A small green, see-through jewel fills the centre of the round hub on the outside of each knee. It is decoration only: no lamp, no motion. Its seat in the boot is a blind round hole, 9.0 mm across and 1.8 mm deep; take the centre of its floor as datum. The jewel may stand out of the hub by up to 2 mm. It gets knocked on furniture and floors, and a child must not be able to get hold of it and pull it out. Two per robot make 200,000 a year.

A child can only pull what the fingers can grip, so the jewel stays low: a disc of 8.9 mm that fills the 1.8 mm seat, with a bevelled ring only 0.9 mm above the rim. The ring's sloped flanks catch the light and give no edge to a fingernail. The centre rises again by 0.4 mm to a shallow point.

Tinted polycarbonate takes the knocks without splintering, and the colour goes all the way through. The piece is moulded in two plates with no slide. A 0.3 mm chamfer at the foot guides it into the hole; with 0.05 mm of room all round it drops in without force, and glue holds it. What is left of the gate must be trimmed flush, or the lens won't seat.

The part in build123d (millimetres):

```python
"""Knee lens."""

from math import atan2, copysign, cos, radians, tan
from build123d import *

SLIP = 0.05
KNEE_LENS_D = 9


def turned(profile, at=(0, 0, 0), way=(0, 0, 1)):
    """A solid of revolution about `way` from corners (r, h) or (r, h, radius)."""
    return Plane(at, z_dir=way).location * Solid.revolve(Face(Plane.XZ * outline(profile)), 360, Axis.Z)


def outline(corners, inset=0.0, z=0.0):
    """A closed wire through corners (u, v) or (u, v, radius), moved inward by inset."""
    spots = [Vector(c[0], c[1], z) for c in corners]
    hand = copysign(1, sum(a.X * b.Y - b.X * a.Y for a, b in zip(spots, spots[1:] + spots[:1])))
    bends = []
    for k, corner in enumerate(corners):
        come, go = (spots[k] - spots[k - 1]).normalized(), (spots[(k + 1) % len(spots)] - spots[k]).normalized()
        turn = atan2(come.cross(go).Z, come.dot(go))
        left = Vector(-come.Y - go.Y, come.X + go.X).normalized()
        spot = spots[k] + left * (hand * inset / cos(turn / 2))
        if len(corner) > 2 and corner[2]:
            r = max(corner[2] - inset * hand * copysign(1, turn), 0.2)
            run = r * tan(abs(turn) / 2)
            bends.append((spot - come * run, spot + left * copysign(r / cos(turn / 2) - r, turn), spot + go * run))
        else:
            bends.append((spot,))
    edges = []
    for bend, following in zip(bends, bends[1:] + bends[:1]):
        if len(bend) > 1:
            edges.append(Edge.make_three_point_arc(*bend))
        if (following[0] - bend[-1]).length > 1e-6:
            edges.append(Edge.make_line(bend[-1], following[0]))
    return Wire(edges)


def slab(corners, z0, z1, draft=1.0, inset=0.0):
    """An outline at z0, drawn to z1 with draft; a negative draft widens it."""
    if not draft:
        return Solid.extrude(Face(outline(corners, inset, z0)), (0, 0, z1 - z0))
    return Solid.make_loft([outline(corners, inset, z0), outline(corners, inset + abs(z1 - z0) * tan(radians(draft)), z1)], ruled=True)


def oblong(u0, u1, v0, v1, r=0):
    return [(u0, v0, r), (u1, v0, r), (u1, v1, r), (u0, v1, r)]


d = KNEE_LENS_D
seat = 1.8
flutes = 0

r = (d - 2 * SLIP) / 2
with BuildPart() as cap:
    add(turned([(0, 0), (r - 0.3, 0), (r, 0.3), (r, seat), (0.8 * r, seat + 0.9), (0.55 * r, seat + 0.9), (0.45 * r, seat), (0, seat + 0.4)]))
    for k in range(flutes):
        add(Rot(0, 0, k * 360 / flutes) * slab(oblong(0.64 * r, r + 1, -0.3, 0.3), seat + 0.4, seat + 1, -20), mode=Mode.SUBTRACT)

result = cap.part
```
